We need the lower side member of a tracked robot's frame, 200 a year. Measure from its front end and underside.

It rests on two cross members, 50 wide, centred at 232 and 532. Three uprights, 30 square, stand on it at 15, 532 and 791; the rearmost ends flush with it at 806. Their feet are 40 above the cross members. Tubes 30 high meet its inner face at 15, 423, 532 and 791, with their tops level with the uprights' feet. A drive plate, 110 by 6, stands on top at 232. Two towing eyes, 44 wide, lie on the inner face at 63 and 743. A 30 square stub meets the front end, level with the top.

A tiller hangs behind the rear cross member. When it jams, each sill sees up to 300 N·m of bending there, in the vertical plane. Expect damp soil and condensation.

Every neighbour meets a flat face, so a straight rectangular tube does the job. The uprights set its width at 30, and the level of their feet sets its height at 40. That leaves the wall and the material.

With a 2 mm wall and rounded corners the section modulus is about 2,810 mm³. At 300 N·m the stress is 300 / 2.81 = 107 MPa, less than half the yield of S235.  A stronger steel would gain nothing here.

The tube is sawn square to 806 mm, so that it ends flush with the outer faces of the first and last uprights. It has no holes: everything is welded to it, and a jig places the neighbours. It is powder coated together with the frame, against the damp. The powder hardly reaches the inside, though, and an open rear end would let in the soil that the tiller throws, so the tube would rust from within. After coating, the inside is therefore sprayed with cavity wax, and the rear end is closed with a plastic plug for 40 x 30 x 2 tube. The gap 8 mm high under the stub, at the front end, stays open as a drain.

The part in CadQuery (millimetres):

```python
"""Sill. Z runs rearward from its front end and Y points up from the middle of its height, so the underside lies at y = -20.

UPRIGHT_X is measured from the robot's nose, which lies 77 ahead of the sill's front end.
"""

import cadquery as cq

UPRIGHT_X = (92, 609, 868)
TUBE, TUBE_WALL, TUBE_CORNER = 30, 2, 3
RAIL_FROM, RAIL_TO = UPRIGHT_X[0] - TUBE / 2, UPRIGHT_X[2] + TUBE / 2
SILL_HEIGHT = 40


def box_section(width, height, wall, length, radius=TUBE_CORNER):
    outer = cq.Workplane("XY").rect(width, height).extrude(length).edges("|Z").fillet(radius)
    inner = cq.Workplane("XY").rect(width - 2 * wall, height - 2 * wall).extrude(length)
    if radius > wall:
        inner = inner.edges("|Z").fillet(radius - wall)
    return outer.cut(inner)


# after coating, it gets cavity wax inside and a plug in its rear end
sill = box_section(TUBE, SILL_HEIGHT, TUBE_WALL, RAIL_TO - RAIL_FROM)

result = sill
```
